Upper half of the hand pusher for a meat grinder: the part that the operator holds.

- The pusher drops through a 51 mm hole in a flat steel guard. This half must be too big to follow, and the guard stops it.
- The lower half ends in a flange 57 mm across and 3 mm thick, resting on the guard's top face. The two halves are joined for good, and no juice may get inside.
- One hand presses down with up to 200 N, and pulls the pusher out with greasy fingers.
- It touches food, is washed daily in hot alkaline detergent and gets dropped on tiled floors.
- 3,000 a year.

Food contact, hot detergent and tiled floors point to polypropylene, injection moulded in white so that dirt shows. A solid grip would sink and cool slowly, so it is hollow with walls of about 3 mm and opens downward, where the lower half closes it.

The foot is a collar 63 mm across and 14 mm high. It overlaps the 51 mm hole by 6 mm all round and keeps the fingers off the guard. Inside its lower edge is a slightly tapered seat, into which the lower half's flange is pressed flush by an ultrasonic shear weld that seals the hollow. A seat of the flange's own size would leave nothing to melt, and juice could get in. So the seat is 56.2 mm across, 0.8 mm less than the flange, and about 0.4 mm melts all round over a height of 2.5 mm. Below the seat, a lead-in 57 mm across and 0.5 mm high takes the flange's top edge, which tapers to 56.7 mm. The flange's lower edge fills the lead-in at the end of the weld, so no groove is left for meat.

Above the collar the grip narrows from 41 to 32 mm over 96 mm. The taper releases it from the mould, and the wider foot stops the hand sliding down. The top is rounded to 6 mm for the palm. At the narrow end 200 N loads the wall with only 0.7 MPa, so moulding, not strength, sets its thickness.

The part in OpenSCAD (millimetres):

```openscad
// Pusher grip.

$fn = 96;

GRIP_H = 110;
GRIP_TOP = 32;
GRIP_ROOT = 41;
PUSHER_COLLAR = 63;
PUSHER_COLLAR_H = 14;
PUSHER_WALL = 3;

// The corner b between a and c, rounded with radius r, as a list of points.
function rounded(a, b, c, r) =
    let (
        u = (a - b) / norm(a - b),
        v = (c - b) / norm(c - b),
        half_angle = acos(u * v) / 2,
        centre = b + (u + v) / norm(u + v) * r / sin(half_angle),
        start = b + u * r / tan(half_angle) - centre,
        start_angle = atan2(start[1], start[0]),
        sweep = sign(cross(b - a, c - b)) * (180 - 2 * half_angle),
        steps = ceil($fn * abs(sweep) / 360)
    )
    [for (i = [0 : steps])
        let (t = start_angle + sweep * i / steps)
        centre + r * [cos(t), sin(t)]];

// A solid of revolution from corners [diameter, z] or [diameter, z, radius].
module turned(profile) {
    n = len(profile);
    points = [for (p = profile) [p[0] / 2, p[1]]];
    rotate_extrude()
        polygon([for (i = [0 : n - 1])
            each len(profile[i]) == 3
                ? rounded(points[(i + n - 1) % n], points[i], points[(i + 1) % n], profile[i][2])
                : [points[i]]]);
}

RAM_FLANGE = PUSHER_COLLAR - 2 * PUSHER_WALL;
WELD_MELT = 0.8;
WELD_LEAD = 0.5;
SEAT = RAM_FLANGE - WELD_MELT;  // narrower than the ram's flange, so that the shear weld has something to melt

// the ram's flange enters the lead-in and is welded into the collar
WELD_SEAT = [
    [RAM_FLANGE, 0],
    [RAM_FLANGE, WELD_LEAD],
    [SEAT, WELD_LEAD],
    [SEAT - 0.3, PUSHER_WALL]
];
GRIP_ROOM = concat(WELD_SEAT, [
    [SEAT - 1, PUSHER_COLLAR_H - PUSHER_WALL, 2],
    [GRIP_ROOT - 2 * PUSHER_WALL, PUSHER_COLLAR_H - PUSHER_WALL, 8],
    [GRIP_TOP - 2 * PUSHER_WALL, GRIP_H - PUSHER_WALL, 3],
    [0, GRIP_H - PUSHER_WALL]
]);

turned(concat(GRIP_ROOM, [
    [0, GRIP_H],
    [GRIP_TOP, GRIP_H, 6],
    [GRIP_ROOT, PUSHER_COLLAR_H, 5],
    [PUSHER_COLLAR - 1, PUSHER_COLLAR_H, 5],
    [PUSHER_COLLAR, 0]
]));
```
